The forearm joins a robot's roll reducer to its wrist. Datum: the wrist centre, where roll axis and pitch axis cross at right angles.

Rear, 299 mm back: the reducer's output disc, 152 mm across, with a 112 mm pilot and sixteen M6 threads on a 139 mm circle. A drive-shaft housing enters from the rear: spigot 78 mm, flange 102 mm seated at 262, six M5 on 91; its 68 mm tube reaches forward to 60.

Pitch axis, one side: a reducer seated at 64 mm, spigot 122, flange 145, sixteen M6 on 134. Other side: a bearing sleeve, spigot 56, flange 80 seated at 58, four M5 on 69; the swinging wrist body starts at 74. That body turns 125° each way.

Loads: 490 N, 295 mm beyond the wrist centre; 660 N m peak about the roll axis. It holds grease in any position. Every kilogram loads the drives behind. 150 a year.

A closed tube that meets a cross barrel, with shafts inside both, suits a casting with one T-shaped core. A356 keeps the weight off the drives, and 150 a year pays for a sand pattern. The mould parts through both axes.

The tube tapers from 124 mm at the rear to about 96 mm where it meets the barrel, to leave room for the swinging body. Its wall is about 6.5 mm. Behind the barrel the payload's 490 × 0.345 = 169 N m gives under 5 MPa, so pouring sets the wall.

The taper alone leaves the swinging body too little room. Turned 125° either way, the body passes a plain tube's top or underside by under 1 mm, 88 mm behind the wrist centre, and sand castings stray by about 1 mm each, so the two can touch. A relief is therefore milled into the tube's top and underside, 2 mm deep all over, 40 mm wide and following the tube's round, from 70 to 106 mm behind the wrist centre. That leaves a gap of over 2 mm and a wall of 4.5 mm, in which the payload's 490 × 0.365 = 179 N m gives about 5 MPa. A plain flat of that depth won't do: it runs out 14 mm from the middle, where the gap is still under 2 mm.

The barrel is 105 mm across on the sleeve side, where it ends at 73, 1 mm short of the swinging body. It opens into a 147 mm bell for the reducer.

The rear flange is 152 mm across and 16 mm thick. Its sixteen M6 at 9 kN and a friction of 0.10 hold 16 × 900 × 0.0695 = 1,000 N m, against 660. The reducer, sleeve and housing seats are bored after casting. A threaded port in the bell takes the grease.

The model, in CadQuery:

```python
"""Forearm."""

import math
import cadquery as cq

FOREARM_LENGTH = 680
PITCH = {3: 0.5, 4: 0.7, 5: 0.8, 6: 1, 8: 1.25, 10: 1.5, 12: 1.75, 16: 2}
CLEARANCE = {3: 3.4, 4: 4.5, 5: 5.5, 6: 6.6, 8: 9, 10: 11, 12: 13.5}
STOCK = 3
LEAD = 0.8
CORNER = 10.5  # inside corners as a 20 mm end mill leaves them
ZERO_NOTCH = (6, 4)  # width, depth: a 6 mm gauge enters the two notches of a joint when that axis is at zero
RV20 = dict(spigot=122, flange_to=43, spigot_to=54, length=65, circle=134, screw=6, screws=16)
ROLL_OUTPUT_D = 152
ROLL_PILOT = 112
J4_FACE = -381
FOREARM_END, FOREARM_FLANGE, FOREARM_WALL = FOREARM_LENGTH + J4_FACE, 16, 7
FOREARM_ROOT, FOREARM_NECK = (262, 62), (0, 44.5)  # x, radius
SWING_RELIEF = (70, 106, 40, 2)  # from, to, width, depth: room for the swinging body, turned 125 degrees
WRIST_R, WRIST_BELL, WRIST_END, J5_SEAT = 52.5, 73.5, -73, 64
QUILL_SPIGOT = 78
QUILL_FLANGE = 102
QUILL_SPAN = (60, 246, 262, 272)
SLEEVE_SPAN = (34, 58, 66, 85, 98)
SLEEVE_D = 56
SLEEVE_FLANGE = 80
UP = cq.Plane.named("XY")
NEAR, FAR = cq.Plane.named("XZ"), cq.Plane((0, 0, 0), (-1, 0, 0), (0, 1, 0))
BACK = cq.Plane.named("YZ")


def sin(degrees):
    return math.sin(math.radians(degrees))


def cos(degrees):
    return math.cos(math.radians(degrees))


def tan(degrees):
    return math.tan(math.radians(degrees))


def polar(r, angle):
    return (r * cos(angle), r * sin(angle))


def ring(d, count):
    return [polar(d / 2, 180 / count + 360 * k / count) for k in range(count)]


def turned(profile, plane):
    """A profile of (radius, height) corners, revolved about the plane's normal; a third number rounds that corner."""
    points = [p[:2] for p in profile]
    sketch = cq.Sketch().polygon([*points, points[0]])
    for x, y, *radius in profile:
        if radius:
            corner = cq.selectors.NearestToPointSelector((x, y, 0))
            sketch = sketch.vertices(corner).fillet(radius[0]).reset()
    return (
        cq.Workplane(cq.Plane(plane.origin, plane.xDir, -plane.yDir))
        .placeSketch(sketch)
        .revolve(360, (0, 0, 0), (0, 1, 0))
    )


def bore(plane, d, floor, top):
    return cq.Workplane(plane).workplane(offset=floor).circle(d / 2).extrude(top - floor)


def seat(plane, d, floor, mouth):
    """A bore with a chamfered mouth."""
    r = d / 2
    return turned([(0, floor), (r, floor), (r, mouth - LEAD), (r + LEAD, mouth), (r + LEAD, mouth + 1), (0, mouth + 1)], plane)


def holes(plane, profile, points):
    hole = turned(profile, UP).val()
    return cq.Workplane(plane).pushPoints(points).eachpoint(lambda place: hole.moved(place), True)


def tapped(plane, d, top, depth, points, pitch=0):
    pitch = pitch or PITCH[d]
    r = round(d - pitch + 0.01, 1) / 2
    end = top - depth - 2 * pitch
    profile = [(0, top + 0.5), (d / 2, top + 0.5), (d / 2, top - depth), (r, top - depth), (r, end), (0, end - r / tan(70))]
    return holes(plane, profile, points)


def drilled(plane, d, top, depth, points):
    r = d / 2
    return holes(plane, [(0, top + 0.5), (r, top + 0.5), (r, top - depth), (0, top - depth - r / tan(70))], points)


def zero_notch(plane, r0, r1, angle, face):
    width, depth = ZERO_NOTCH
    return (
        cq.Workplane(plane)
        .workplane(offset=face - depth)
        .pushPoints([polar((r0 + r1) / 2, angle)])
        .slot2D(r1 - r0 + width, width, angle)
        .extrude(depth + 1)
    )


def edges_between(part, first, second):
    """The edges of the part that lie on the skins of both bodies."""
    skins = [body.val().Shells()[0] for body in (first, second)]

    def on_both(edge):
        middle = cq.Vertex.makeVertex(*edge.positionAt(0.5).toTuple())
        return all(skin.distance(middle) < 0.01 for skin in skins)

    return part.edges().filter(on_both)


FOREARM_SCREWS = ring(139, 16)
QUILL_SCREWS, SLEEVE_SCREWS = ring(91, 6), ring(69, 4)
FOREARM_SCREW_SEAT = FOREARM_END - FOREARM_FLANGE
BELL_PORT = cq.Plane((0, 49, 0), (0, 1, 0), (-sin(22.5), 0, cos(22.5)))


def forearm_outer():
    r = ROLL_OUTPUT_D / 2
    tube = turned([
        (0, 0), FOREARM_NECK[::-1], (*FOREARM_ROOT[::-1], 200), (FOREARM_ROOT[1], FOREARM_SCREW_SEAT - 6, 2),
        (r, FOREARM_SCREW_SEAT - 2), (r, FOREARM_END + 2), (0, FOREARM_END + 7)], BACK)
    barrel = turned([
        (0, WRIST_END - 7), (WRIST_R, WRIST_END - 2), (WRIST_R, 14, 30), (WRIST_BELL, 42, 12),
        (WRIST_BELL, J5_SEAT + 2), (0, J5_SEAT + 7)], FAR)
    return edges_between(tube.union(barrel), tube, barrel).fillet(10)


def forearm_room():
    neck, root = FOREARM_NECK[1] - FOREARM_WALL + 0.5, FOREARM_ROOT[1] - FOREARM_WALL - 2
    rough = QUILL_SPIGOT / 2 - STOCK
    tube = turned([
        (0, 0), (neck, 0), (root, QUILL_SPAN[1] - 20, 8), (rough, QUILL_SPAN[1] - 4), (rough, QUILL_SPAN[2] + STOCK),
        (50, QUILL_SPAN[2] + STOCK), (50, FOREARM_END + 12), (0, FOREARM_END + 12)], BACK)
    barrel = turned([
        (0, WRIST_END - 12), (SLEEVE_D / 2 - STOCK, WRIST_END - 12), (SLEEVE_D / 2 - STOCK, -41), (WRIST_R - 8, -41, 5),
        (WRIST_R - 8, 18, 20), (56, 38, 8), (56, J5_SEAT + 12), (0, J5_SEAT + 12)], FAR)
    return tube.union(barrel)


def swing_reliefs():
    """Milled into the tube's top and underside; they follow its taper and its round, so the wall under them stays even."""
    x0, x1, width, depth = SWING_RELIEF
    kept = turned([(0, 0), (FOREARM_NECK[1] - depth, 0), (FOREARM_ROOT[1] - depth, FOREARM_ROOT[0]), (0, FOREARM_ROOT[0])], BACK)
    return (
        cq.Workplane("XY", origin=((x0 + x1) / 2, 0, 0))
        .box(x1 - x0, width, 120)
        .edges("|Z")
        .fillet(CORNER)
        .cut(kept)
    )


forearm = forearm_outer().cut(forearm_room()).cut(swing_reliefs())

# rear side: roll output flange and quill
forearm = (
    forearm
    .cut(bore(BACK, ROLL_OUTPUT_D + 16, FOREARM_END, FOREARM_END + STOCK + 5))
    .cut(seat(BACK, ROLL_PILOT, FOREARM_END - 5, FOREARM_END))
    .cut(bore(BACK, QUILL_FLANGE + 4, QUILL_SPAN[2], FOREARM_END))
    .cut(seat(BACK, QUILL_SPIGOT, QUILL_SPAN[1] - 14, QUILL_SPAN[2]))
    .cut(drilled(BACK, CLEARANCE[6], FOREARM_END, FOREARM_FLANGE + STOCK, FOREARM_SCREWS))
    .cut(zero_notch(BACK, ROLL_OUTPUT_D / 2 - 3, ROLL_OUTPUT_D / 2 + 5, 0, FOREARM_END))
    .cut(tapped(BACK, 5, QUILL_SPAN[2], 12, QUILL_SCREWS))
)

# back of the flange, where the screw heads sit
flange_back = (
    cq.Workplane(BACK)
    .workplane(offset=FOREARM_SCREW_SEAT - 9)
    .circle(ROLL_OUTPUT_D / 2 + 5)
    .circle(FOREARM_ROOT[1] + 1)
    .extrude(9)
)
forearm = forearm.cut(flange_back)

# wrist reducer: its case bolts down here, with room bored for its tail
flange_top = J5_SEAT + RV20["flange_to"]
forearm = (
    forearm
    .cut(bore(FAR, 2 * WRIST_BELL + 12, J5_SEAT, J5_SEAT + STOCK + 5))
    .cut(seat(FAR, RV20["spigot"], flange_top - RV20["spigot_to"] - 1, J5_SEAT))
    .cut(tapped(FAR, RV20["screw"], J5_SEAT, 17, ring(RV20["circle"], RV20["screws"])))
    .cut(bore(FAR, RV20["spigot"] - 2 * STOCK, flange_top - RV20["length"] + 2, flange_top - RV20["spigot_to"]))
)

# sleeve side
forearm = (
    forearm
    .cut(bore(NEAR, 2 * WRIST_R + 12, -WRIST_END, -WRIST_END + STOCK + 5))
    .cut(bore(NEAR, SLEEVE_FLANGE + 2, SLEEVE_SPAN[1], -WRIST_END + 1))
    .cut(seat(NEAR, SLEEVE_D, 38, SLEEVE_SPAN[1]))
    .cut(tapped(NEAR, 5, SLEEVE_SPAN[1], 12, SLEEVE_SCREWS))
    .cut(zero_notch(NEAR, WRIST_R - 6, WRIST_R + 5, -90, -WRIST_END))
)

# filler
forearm = forearm.cut(tapped(BELL_PORT, 8, WRIST_BELL, 22, [(0, 0)], 1))

result = forearm
```
